Each side of a robot's forearm has a service lid, and this part seals it. Datum: wrist axis; x back along the forearm, y across it. The lid's outline is symmetrical about x: R38 round the wrist axis, then R150 about (100, ±104) and R100 about (174, ±54), each bulging outward on the side away from its centre, then R18 corners about (232, ±8), all joined by tangents. It is 92 mm wide and ends at x 250.

Five M4 screws hold the lid, at (19, ±31), (111, ±39) and (243, 0). The lid is a stiff casting with a faced rim 3 mm wide, and the forearm's face is milled. The lid should end up 0.8 mm off that face. Coolant, some grease, a metre of water, 0 to 45 °C. Two per arm, 6,000 a year.

Both faces are machined and the lid is stiff, so a thin solid sheet can seal here. Nitrile stands coolant and grease. At 1 mm thick it is squeezed by a fifth when the lid reaches its 0.8 mm gap. The widest gap between neighbouring screws is 138 mm, from (111, 39) to (243, 0), and the round end reaches 57 mm beyond its two screws; those are the places to watch in the water test.

The band is 4.2 mm wide. Its outer edge stays 0.3 mm inside the outline, so it covers 2.7 mm of the lid's 3 mm rim, and it reaches 1.5 mm past the rim's inner edge, to spare for placing it. Round each screw a 13 mm lobe carries a 4.5 mm hole, so the screws also hold the gasket in place. The outline is the same above and below its middle line, so one piece fits either side of the arm. It is cut from sheet on a steel-rule die.

The part in FreeCAD (millimetres):

```python
"""Forearm gasket."""

import math
import FreeCAD as App
import Part
from FreeCAD import Vector


def polar(radius, angle):
    return Vector(radius * math.cos(math.radians(angle)), radius * math.sin(math.radians(angle)), 0)


GASKET = 1
CLEAR = {3: 3.4, 4: 4.5, 5: 5.5, 6: 6.6}
COVER_BOSS = 13
SIDE_COVER_OUTLINE = ((0, 0, 38), (100, 104, 150), (174, 54, 100), (232, -8, 18), (232, 8, 18), (174, -54, 100), (100, -104, 150))
SIDE_COVER_SCREWS = [(19, -31), (19, 31), (111, -39), (111, 39), (243, 0)]


def wrap(circles, inset=0):
    """The outline that runs anticlockwise round circles (x, y, radius); a negative radius is a hollow."""
    rounds = [(Vector(x, y, 0), r - inset) for x, y, r in circles]
    normals = [math.degrees(math.atan2(b.y - a.y, b.x - a.x) - math.acos((ra - rb) / (b - a).Length))
               for (a, ra), (b, rb) in zip(rounds, rounds[1:] + rounds[:1])]
    edges = []
    for k, (centre, radius) in enumerate(rounds):
        turn = (normals[k] - normals[k - 1]) % 360 - (360 if radius < 0 else 0)
        start, middle, end = [centre + polar(radius, normals[k - 1] + turn * share) for share in (0, 0.5, 1)]
        edges.append(Part.Arc(start, middle, end).toShape())
        after, its_radius = rounds[(k + 1) % len(rounds)]
        edges.append(Part.LineSegment(end, after + polar(its_radius, normals[k])).toShape())
    return Part.Face(Part.Wire(edges))


outline = wrap(SIDE_COVER_OUTLINE, 0.3)
opening = wrap(SIDE_COVER_OUTLINE, 4.5)
screws = SIDE_COVER_SCREWS
thick = GASKET
hole = CLEAR[4]
lobe = COVER_BOSS

free = opening.extrude(Vector(0, 0, thick))
for x, y in screws:
    free = free.cut(Part.makeCylinder(lobe / 2, thick, Vector(x, y, 0)))

sheet = outline.extrude(Vector(0, 0, thick)).cut(free)
for x, y in screws:
    sheet = sheet.cut(Part.makeCylinder(hole / 2, thick, Vector(x, y, 0)))

result = sheet.removeSplitter()
Part.show(result)
```
